This housing joins a microscope's base to its binocular and lets a light beam through along its middle. From the base's seat, which leans 45 degrees, with z along the beam and x up the slope, it meets a locating plate 8 mm high that spans x = -49.3 to 29.4 and 70.1 mm of width, with corner radii of 23.1 mm at its low end and 1.3 mm at its high end and an M3 thread in its +y side at x = 22, z = 4; M4 threads in the base at (-55, ±31); a 29.96 mm spindle to be carried from z = 136 to 157, held by a 36.5 mm wave washer of 150 N and a 37 mm ring nut fitted from below; and a cover plate on the far end with M3 clearance holes at (0, ±23). A 25 N hand on an eyepiece puts 3.5 N m on the spindle, medium and 70% ethanol reach the outside, and 2,000 are needed a year.

Washer and nut go in from below, so the housing is open at its foot. The same opening lets one core form the whole inside, which makes it a good die casting in A380; 2,000 a year pay for the die.

The foot measures 85.5 x 76 mm and the far end 58.5 x 66 mm. This taper gives the sides 1.8 degrees of draft. The cavity follows it, so the side walls stay near 2.5 mm; the end wall is 3 mm.

The spindle needs length against tipping. A boss reaches 21 mm in from the end face and is bored to 30 mm, so 3.5 N m becomes about 3,500 / 21 = 167 N at each end. The boss's lower face is 36.5 mm across, to carry the whole washer.

Two ears, 2 mm thick, stand outside the rounded lower corners, where screws into the base can be reached. A countersunk side hole meets the plate's thread. Paint covers the outside.

CAD program (CadQuery, mm):

```python
"""Head."""

import cadquery as cq

WALL = 3
HEAD_L = 157
CHIN = -53
BROW = 32.5
HEAD_HALF = 38
MOUNT_T = 8
EAR_X, EAR_Y, EAR_T = -55, 31, 2
SPINDLE_D = 30
SPINDLE_Z = 136
SIDES = (-1, 1)
CLEARANCE = {3: 3.4, 4: 4.5}

EARS = [(EAR_X, s * EAR_Y) for s in SIDES]
FACE_SCREWS = [(0, s * 23) for s in SIDES]


def head_section(z, w=0):
    t = z / HEAD_L
    x0, x1 = CHIN + 19 * t + w, BROW - 8 * t - w
    y = HEAD_HALF - 5 * t - w
    return (
        cq.Sketch()
        .polygon([(x0, -y), (x1, -y), (x1, y), (x0, y), (x0, -y)])
        .reset()
        .vertices("<X")
        .fillet(26 - 4 * t - w)
        .reset()
        .vertices(">X")
        .fillet(4 - w)
        .reset()
    )


def blend(height, w=0):
    top = head_section(height, w).moved(cq.Location((0, 0, height)))
    return cq.Workplane("XY").placeSketch(head_section(0, w), top).loft(ruled=True)


ear = cq.Sketch().rect(33.5, 11).reset().vertices().fillet(5).reset()
ears = (
    cq.Workplane("XY")
    .pushPoints([(x + 11.25, y) for x, y in EARS])
    .placeSketch(ear)
    .extrude(EAR_T, taper=3)
)

spindle_boss = (
    cq.Workplane("XY", origin=(0, 0, SPINDLE_Z))
    .circle((SPINDLE_D + 6.5) / 2)
    .extrude(HEAD_L - 1 - SPINDLE_Z, taper=-1.2)
)

# countersunk M3 clearance hole through the side wall
sink, r = round(2.24 * 3, 2) / 2, CLEARANCE[3] / 2
head_lock = (
    cq.Workplane("XY", origin=(22, HEAD_HALF - 0.1, MOUNT_T / 2))
    .polyline([(0, 1), (sink, 1), (sink, 0), (r, r - sink), (r, -4), (0, -4)])
    .close()
    .revolve(360, (0, 0, 0), (0, 1, 0))
)

head = (
    blend(HEAD_L)
    .union(ears)
    .cut(blend(HEAD_L - WALL, 2.5))
    .union(spindle_boss)
    .copyWorkplane(cq.Workplane("XY", origin=(0, 0, HEAD_L)))
    .pushPoints([(0, 0)])
    .hole(SPINDLE_D)
    .pushPoints(FACE_SCREWS)
    .hole(3, 4.5)
    .pushPoints(EARS)
    .hole(CLEARANCE[4])
    .cut(head_lock)
)

result = head
```
